The nose of a hospital robot has a skirt of 1.5 mm sheet steel, painted and in plain view. Its upper edge is too soft to the hand. At the same height each front corner has a light. One piece should stiffen the edge and carry both lights.

Datum: the robot's centreline and mid-length, in mm. The skirt's inner face follows a bow of radius 1,500 with its tip at y 597, corners of radius 68 and sides at x ±283, back to y 470. The piece's top is level with the skirt's edge.

Each light's diffuser has M3 screws at (±167, 581) and (±276, 478). Its circuit board has them at (±189, 561) and (±259, 480). Other parts begin 5 below the skirt's edge. Each light weighs under 50 g. Keep weld marks on the outside small. We build 300 noses a year.

A flat ring segment lying inside the skirt is very stiff against a push from outside, so I cut one from 3 mm DC01 by laser. It is the skirt's own steel, welds to it easily and is painted with it.

Along the nose the shelf is a band 16 mm wide, 2 mm inside the skirt. At the corners it widens inward to reach the screws of the circuit boards. Only seven tabs, each 16 mm wide, touch the skirt: five across the nose, 100 mm apart, and one on each side. Welding at these alone puts little heat into the visible sheet.

The eight M3 threads are tapped straight into the plate; 3 mm gives six turns. The thickness also stays within the 5 mm that is free below the skirt's edge.

CAD program (CadQuery, mm):

```python
"""Light shelf. Stiffens the skirt's upper edge and carries the corner lights.

The nose points to -y, so the distances from mid-length are negative here; z = 0 is the shelf's underside, and its top is level with the skirt's edge.
"""

import math
import cadquery as cq

HALF, NOSE = 283, 597  # the frame's line, on which the covers lie: half width and tip
BOW, BOW_ANGLE, CORNER = 1500, 8.4, 68  # the nose's bow, half its angle, and the corner radius
BOW_FLAT = (HALF - CORNER - (BOW - CORNER) * math.sin(math.radians(BOW_ANGLE))) / math.cos(math.radians(BOW_ANGLE))  # a short straight between bow and corner, for the rolls
SEAM_Y = 470
LIGHT_X = 160
LIGHT_LUG_IN = 7
LIGHT_LUG_END = 8
LIGHT_BOARD_R = 46
LIGHT_BOARD_SCREW = (66, -2)
SHELF_T, SHELF_W = 3, 18
SHELF_TAB, SHELF_GAP, SHELF_TAB_X, SHELF_TAB_Y = 16, 2, range(-200, 201, 100), -490  # it is welded to the skirt at these tabs only


def corner_centre():
    a = math.radians(BOW_ANGLE)
    return cq.Vector(HALF - CORNER, BOW - NOSE - (BOW - CORNER) * math.cos(a) + BOW_FLAT * math.sin(a))


def plan(out, back):
    """The front end seen from above, from y = -back to the tip, and out beyond the frame's line."""
    a = math.radians(BOW_ANGLE)
    middle = math.radians((90 + BOW_ANGLE) / 2)
    normal, centre = cq.Vector(math.sin(a), -math.cos(a)), corner_centre()
    bow_end, corner_start = cq.Vector(0, BOW - NOSE) + normal * (BOW + out), centre + normal * (CORNER + out)
    corner_mid = centre + cq.Vector(math.sin(middle), -math.cos(middle)) * (CORNER + out)
    return (
        cq.Workplane("XY")
        .moveTo(-bow_end.x, bow_end.y)
        .threePointArc((0, -NOSE - out), (bow_end.x, bow_end.y))
        .lineTo(corner_start.x, corner_start.y)
        .threePointArc((corner_mid.x, corner_mid.y), (HALF + out, centre.y))
        .lineTo(HALF + out, -back)
        .lineTo(-HALF - out, -back)
        .lineTo(-HALF - out, centre.y)
        .threePointArc((-corner_mid.x, corner_mid.y), (-corner_start.x, corner_start.y))
        .close()
    )


def on_bow(along, out=0):
    """The point on the bow at this distance from its middle, and outward of it."""
    a = along / BOW
    return (BOW + out) * math.sin(a), BOW - NOSE - (BOW + out) * math.cos(a)


def light_place(hand):
    """The centre of a corner's radius, with -y through the corner's middle."""
    centre = corner_centre()
    return cq.Location((hand * centre.x, centre.y, 0), (0, 0, 1), hand * (90 + BOW_ANGLE) / 2)


def on_light_board(along, out=0):
    """The place on a light board so far along its middle line and outward of it; its -y looks at the light guide."""
    half = (90 - BOW_ANGLE) / 2
    turn = max(-half, min(half, math.degrees(along / LIGHT_BOARD_R)))
    return cq.Location((0, 0, 0), (0, 0, 1), turn) * cq.Location((along - LIGHT_BOARD_R * math.radians(turn), -LIGHT_BOARD_R - out, 0))


GUIDE_LUGS = [on_bow(LIGHT_X + LIGHT_LUG_END, -LIGHT_LUG_IN), (HALF - LIGHT_LUG_IN, -SEAM_Y - LIGHT_LUG_END)]
GUIDE_SCREWS = [(hand * x, y) for hand in (1, -1) for x, y in GUIDE_LUGS]
LIGHT_BOARD_SCREWS = [on_light_board(m * LIGHT_BOARD_SCREW[0], LIGHT_BOARD_SCREW[1]) for m in (-1, 1)]
SHELF_HOLES = GUIDE_SCREWS + [(light_place(hand) * p).toTuple()[0][:2] for hand in (1, -1) for p in LIGHT_BOARD_SCREWS]

tabs = (
    cq.Workplane("XY")
    .pushPoints([(x, -NOSE) for x in SHELF_TAB_X])
    .rect(SHELF_TAB, 50)
    .extrude(SHELF_T)
    .pushPoints([(HALF, SHELF_TAB_Y), (-HALF, SHELF_TAB_Y)])
    .rect(50, SHELF_TAB)
    .extrude(SHELF_T)
    .intersect(plan(0, SEAM_Y).extrude(SHELF_T))
)

opening = plan(-SHELF_W, SEAM_Y - 1).extrude(SHELF_T)
for hand in (1, -1):
    opening = opening.cut(cq.Workplane(cq.Plane(light_place(hand))).center(0, -50).rect(300, 100).extrude(SHELF_T))

holes = cq.Workplane("XY").pushPoints(SHELF_HOLES).circle(3 / 2).extrude(SHELF_T)

result = plan(-SHELF_GAP, SEAM_Y).extrude(SHELF_T).union(tabs).cut(opening).cut(holes)
```
